This plate closes the wiring opening in a robot arm's base and holds its three sockets.

- Datum: the middle of the lower edge of the base's flat face, which is 74 mm high, 48 mm wide at its top and about 61 mm wide at its foot.
- Opening behind the plate: 26 mm wide, from 13 to 67 mm up.
- Threads in the base: four M3, 19 mm either side of centre, at 8 and 68 mm up.
- Sockets: power and Ethernet, each with an M12 × 1 thread and a 16 mm collar, and an antenna socket with an M6 × 0.75 thread and an 8 mm collar. Each screws in from outside and reaches up to 8 mm behind the plate's front.
- People plug, unplug and tug the cables. Indoor air, some dust.
- Needed: 100 a year.

Three sockets must stand in a narrow opening and stay firm when a cable is pulled. I laser-cut the plate from 3 mm 6061 and drill and tap it in a jig. Threading the plate itself does away with nuts, which could not be held inside a closed base. Three millimetres gives three turns of M12 × 1 and four of M6 × 0.75.

The sockets stand in one line at 24, 43 and 61 mm. The two 16 mm collars are then 3 mm apart, and all three bodies pass through the opening.

The outline is 46 × 70 mm with 3 mm corners, so it stays inside the base's face on every side. Four 3.4 mm holes match the M3 threads and leave 2.3 mm of metal to the side edges. The plate is tumbled to take off the laser's burr, then painted with the threads masked.

CAD program (build123d, mm):

```python
"""Connector panel."""

import math
from collections import namedtuple
from functools import cache
from build123d import *

CLEAR = {2: 2.4, 2.5: 2.9, 3: 3.4, 4: 4.5, 5: 5.5, 8: 9, 10: 11}  # ISO 273 medium
PITCH = {2: 0.4, 2.5: 0.45, 3: 0.5, 4: 0.7, 5: 0.8, 6: 1, 8: 1.25, 10: 1.5}
PANEL_W = 48
PANEL_H = 74
PANEL_T = 3
PANEL_SCREWS = [(y, z) for y in (-19, 19) for z in (8, 68)]
POWER_Z = 24
NETWORK_Z = 43
ANTENNA_Z = 61
DOWN = (0, 0, -1)
Holes = namedtuple("Holes", "spots d depth blind thread pitch sink reamed", defaults=(False, 0, 0, 0, False))


def tapped(spots, m, length, blind=True, pitch=0):
    pitch = pitch or PITCH[m]
    return Holes(spots, m, length + 2 * pitch * blind, blind, length, pitch)


def chamfered(points):
    """The corners of a profile; a third number chamfers that corner."""
    out = []
    for before, here, after in zip(points[-1:] + points[:-1], points, points[1:] + points[:1]):
        size = here[2] if len(here) > 2 else 0
        out += [tuple(round(here[i] + (near[i] - here[i]) * size / math.dist(near[:2], here[:2]), 4) for i in (0, 1)) for near in (before, after)[:1 + bool(size)]]
    return out


def half_section(points, plane=Plane.XZ):
    with BuildSketch(plane) as sketch:
        with BuildLine():
            Polyline(*chamfered(list(points)), close=True)
        make_face()
    return sketch.sketch


def turned(points):
    with BuildPart() as part:
        revolve(half_section(points), Axis.Z)
    return part.part


@cache
def hole_shape(d, depth, blind, thread, pitch, sink):
    core = (d - pitch) / 2
    mouth = [(0, -0.5), (sink / 2, -0.5), (sink / 2, 0), (d / 2, (sink - d) / 2)] if sink else [(0, -0.5), (d / 2, -0.5)]
    if not blind:
        return turned(mouth + [(d / 2, depth + 0.3), (0, depth + 0.3)])
    return turned(mouth + [(d / 2, thread), (core, thread)] * bool(thread) + [(core, depth), (0, depth + 0.6 * core)])


def drill(*patterns):
    """Cuts the hole patterns into the part that is being built."""
    for holes in patterns:
        tool = hole_shape(*holes[1:7])
        with Locations(*[Plane(Vector(at), z_dir=Vector(way)) for at, way in holes.spots]):
            add(tool, mode=Mode.SUBTRACT)


def panel_outline():
    with BuildSketch() as sketch:
        with Locations((0, PANEL_H / 2 + 1)):
            RectangleRounded(PANEL_W - 2, PANEL_H - 4, 3)
        with Locations(*PANEL_SCREWS):
            Circle(CLEAR[3] / 2, mode=Mode.SUBTRACT)
    return sketch.sketch


def panel_holes():
    return [tapped([((0, z, PANEL_T), DOWN) for z in (POWER_Z, NETWORK_Z)], 12, PANEL_T, blind=False, pitch=1),
            tapped([((0, ANTENNA_Z, PANEL_T), DOWN)], 6, PANEL_T, blind=False, pitch=0.75)]


with BuildPart() as part:
    extrude(panel_outline(), PANEL_T)
    drill(*panel_holes())

result = part.part
```
